A suspension arm under a laden warehouse vehicle rocks on this pin by up to 2.5 degrees each way, all day, in dusty halls. The pin lies in two aluminium cheeks with reamed 20 mm bores, each 15.6 mm thick and 62 mm apart over their outer faces; between them two sintered bronze bushes of 20 mm bore, each 15 mm long, bring in as much as 3 kN over the middle 30.4 mm. It must not wander endwise, must come out again for service, and may reach no further than 42 mm from the middle, where a frame wall stands. Yearly need: 600.

Small swings under load wear a soft pin in one place, so the pin is C45, induction-hardened where the bushes run, then ground. Ground to 19.97 mm, it has 0.03 mm of play in a 20 mm bore and slides out by hand.

The diameter is ample for strength. Each side passes 1.5 kN from bush to cheek over about 15.5 mm, which is 23 N m and 30 MPa. Pressure in the bushes is 3000/(2 x 15 x 20) = 5 MPa.

A circlip at each end holds it. The grooves are 19 mm in diameter and 1.3 mm wide, and begin 31.1 mm from the middle, 0.1 mm outside the cheeks, so the clips go on without force. Beyond each groove 3 mm of shaft backs the clip. The pin is 70.8 mm long in all and ends 35.4 mm from its middle, clear of the wall. A 1 mm chamfer at each end leads it through cheeks and bushes. Both ends are alike, so it fits either way.

The model, in FreeCAD:

```python
"""Pivot pin."""

import FreeCAD as App
import Part
from FreeCAD import Vector

SEAT = (96, 62, 56)
PIN_D, PIN_END, RUN = 20, 3, 0.03  # RUN: play of the pin in its bushes
CLIP_GROOVE = 19
CLIP_SLOT = 1.3


def turned(profile):
    """The body that a half section of (radius, z) corners makes about Z."""
    points = [Vector(r, 0, z) for r, z in profile]
    face = Part.Face(Part.makePolygon(points + points[:1]))
    return face.revolve(Vector(0, 0, 0), Vector(0, 0, 1), 360)


CLIP_AT = SEAT[1] / 2 + 0.1
PIN_HALF = [((PIN_D - RUN) / 2, CLIP_AT), (CLIP_GROOVE / 2, CLIP_AT), (CLIP_GROOVE / 2, CLIP_AT + CLIP_SLOT), ((PIN_D - RUN) / 2, CLIP_AT + CLIP_SLOT),
            ((PIN_D - RUN) / 2, CLIP_AT + CLIP_SLOT + PIN_END - 1), ((PIN_D - RUN) / 2 - 1, CLIP_AT + CLIP_SLOT + PIN_END), (0, CLIP_AT + CLIP_SLOT + PIN_END)]

pin = turned([(r, -z) for r, z in PIN_HALF[::-1]] + PIN_HALF)

result = pin
Part.show(result)
```
